Wards tell their delivery carts apart by a label on each side. The label needs a raised seat on the cabinet wall, so that it is seen and always stuck in the same place.

- The label is 60 mm wide and 40 mm high.
- The wall is flat ABS, bare when the seat goes on and painted afterwards, with free height for at most 68 mm below its top edge.
- The drive wheels stand 9 mm outside the wall, and nothing on the wall may reach beyond them.
- The seat is wiped daily with disinfectant, must not catch cloths or sleeves, and shows no fixings.
- 40 are needed each year.

ABS bonds to an ABS wall with solvent and takes the same paint, so the seat becomes part of the wall, without screws. It is laser-cut from 3 mm sheet, thick enough to stand out visibly and 6 mm inside the line of the wheels.

The body is 72 mm wide and the whole piece 62 mm high. Its upper corners are rounded to 35 mm, so a cloth slides round them. The front edge stands 3 mm proud of the wall, and left square from the laser it would still catch a cloth or sleeve, so it is sanded to a radius of 1 mm all round before painting. At the label's edges, 30 mm from the middle, the flat face within that radius is still over 43 mm high, so the 40 mm label fits with a few millimetres to spare.

A foot 82 mm wide and 20 mm high, with 2 mm corners, gives the shape a clear lower edge to line the label up with.

The model, in FreeCAD:

```python
"""Badge."""

import math
import FreeCAD as App
import Part
from FreeCAD import Vector

SHEET = 3
BADGE_W = 82
BADGE_H = 62
BADGE_BLEND = 1  # sanded round the front edge, so that it doesn't catch cloths or sleeves


def rounded_corner(before, corner, after, r):
    """Start, middle and end of the arc that rounds a corner."""
    a, b = (before - corner).normalize(), (after - corner).normalize()
    half = a.getAngle(b) / 2
    return corner + a * (r / math.tan(half)), corner + (a + b).normalize() * (r / math.sin(half) - r), corner + b * (r / math.tan(half))


def outline(points):
    """A face from corners (x, y) or (x, y, radius)."""
    spots = [Vector(p[0], p[1], 0) for p in points]
    corners = [rounded_corner(spots[k - 1], spots[k], spots[(k + 1) % len(spots)], p[2]) if len(p) > 2 and p[2] else (spots[k],) for k, p in enumerate(points)]
    edges = []
    for this, following in zip(corners, [*corners[1:], corners[0]]):
        if len(this) > 1:
            edges.append(Part.Arc(*this).toShape())
        if (this[-1] - following[0]).Length > 1e-6:
            edges.append(Part.LineSegment(this[-1], following[0]).toShape())
    return Part.Face(Part.Wire(edges))


def oblong(x0, x1, y0, y1, r=0):
    return outline([(x0, y0, r), (x1, y0, r), (x1, y1, r), (x0, y1, r)])


base = oblong(-BADGE_W / 2, BADGE_W / 2, 0, 20, 2).extrude(Vector(0, 0, SHEET))
shield = outline([(-36, 10), (36, 10), (36, BADGE_H, 35), (-36, BADGE_H, 35)]).extrude(Vector(0, 0, SHEET))
badge = base.fuse(shield).removeSplitter()
front_edges = [e for e in badge.Edges if e.CenterOfMass.z > SHEET - 0.01]
badge = badge.makeFillet(BADGE_BLEND, front_edges)

result = badge
Part.show(result)
```
